Each lever in a small air gripper swings 27° on a pin, three times a second, in grease. The pin crosses an aluminium body 33.5 mm thick, through holes of 5.00 mm in the cheeks on both sides of an 11 mm slot. In the slot it carries a hardened lever with a ground 5.00 mm bore, 10.6 mm wide. The worst load is 290 N across the pin. An M3 set screw, 11 mm from the middle of the body, presses on it from above and keeps it still. Mounting plates lie flat against both outer faces, so nothing may stand proud. The pin is pushed in by hand and must come out again for service. Two go into each gripper, which makes 20,000 a year.

The lever fills almost the whole slot, so the pin hardly bends. Shear is 290/2 over 19.4 mm², about 7 MPa, and strength does not decide anything; wear does. The pin is therefore 420 stainless, hardened, ground and nitrided.

It is cut from wire, and its ends are formed cold, which is quick at 20,000 a year. Centreless grinding then brings it to 4.97 mm. The 0.03 mm of play lets the lever turn freely and lets a fitter push the pin in and out.

The length is 33.3 mm, so each end lies 0.1 mm below its face and a mounting plate sits flat. Both ends have a 0.3 mm chamfer to find the holes. There is no flat or groove for the set screw, so the pin can go in at any angle.

CAD program (build123d, mm):

```python
"""Pivot pin."""

from build123d import *

LEAD_IN = 0.3
PIVOT_D = 5
PIVOT_L = 33.3
PIVOT_PLAY = 0.03
ON = (Align.CENTER, Align.CENTER, Align.MIN)

with BuildPart() as pin:
    Cylinder((PIVOT_D - PIVOT_PLAY) / 2, PIVOT_L, align=ON)
    chamfer(pin.edges().filter_by(GeomType.CIRCLE), LEAD_IN)

result = pin.part
```
